Users with unequal eyes focus each eyepiece of a microscope separately, by turning this sleeve. We build 120 a year.

It runs on a fixed tube. Heights along the tube, from the head's face: a 33 mm flange ends at 2 mm and is the rest position. A 30.56 mm land follows, with an O-ring of 31 mm outside diameter at 7.5 mm that should drag and keep the setting. A thread M30x1.5 runs from 11.5 mm to the tube's end at 19.5 mm, where a chamfer takes its last 0.8 mm.

The eyepiece has a barrel 23.16 mm in diameter and 22 mm long. Its shoulder rests on the sleeve at 33 mm, and it must not turn or fall out. Magnification is 10x, so one dioptre is 0.63 mm of movement; provide four. The neighbouring eyepiece can come as close as 50 mm between centres. Fingers must find a grip.

Four dioptres are 2.5 mm, less than two turns of the 1.5 mm thread. The sleeve is turned from brass, which runs smoothly on the tube's thread, and nickel plated because it is handled. Skirt, thread and eyepiece seat are cut in one chucking, so the eyepiece stays on the tube's axis.

The skirt is bored to 30.6 mm. It squeezes the O-ring by 0.4 mm on the diameter, and a flared mouth leads it over the ring. Screwed out by 2.5 mm it still covers the ring. The thread is 6 mm long, and 4.7 mm of it stays fully engaged there.

Above the thread a relief lets the tool run out; it ends at 20 mm, 0.5 mm over the tube's end. From there a 23.2 mm bore guides the barrel for 13 mm, and an M3 set screw holds it.

Outside, a 34 mm band stands out for the fingers. It leaves 16 mm to the neighbouring sleeve at the closest spacing.

The model, in FreeCAD:

```python
"""Diopter sleeve. Screws out to focus one eye; an O-ring drags in its skirt and keeps the setting."""

import FreeCAD as App
import Part
from FreeCAD import Vector

FRONT = Vector(0, -1, 0)
EYEPIECE_D = 23.2
EYE_TUBE_L = 33
DIOPTER_D = 30
DIOPTER_SEAT = 2
DIOPTER_THREAD = (11.5, 19.5)
DIOPTER_RELIEF = (17.5, 20)
DIOPTER_SKIRT = 30.6


def turned(*corners):
    """A half section of (diameter, z) corners, revolved about z."""
    points = [Vector(d / 2, 0, z) for d, z in corners]
    section = Part.Face(Part.makePolygon(points + points[:1]))
    return section.revolve(Vector(0, 0, 0), Vector(0, 0, 1), 360)


start, (end, floor), relief = DIOPTER_THREAD[0], DIOPTER_RELIEF, DIOPTER_D + 0.4
ring = turned((DIOPTER_SKIRT + 0.8, DIOPTER_SEAT), (33, DIOPTER_SEAT), (33, 9), (34, 9.5), (34, 20.5), (31.5, 21.5), (31.5, EYE_TUBE_L - 0.8), (30, EYE_TUBE_L), (EYEPIECE_D, EYE_TUBE_L),
              (EYEPIECE_D, floor), (relief, floor), (relief, end), (DIOPTER_D, end), (DIOPTER_D, start), (DIOPTER_SKIRT, start), (DIOPTER_SKIRT, DIOPTER_SEAT + 0.7))
ring = ring.cut(Part.makeCylinder(3 / 2, 6, Vector(0, 16, 27), FRONT))

result = ring
Part.show(result)
```
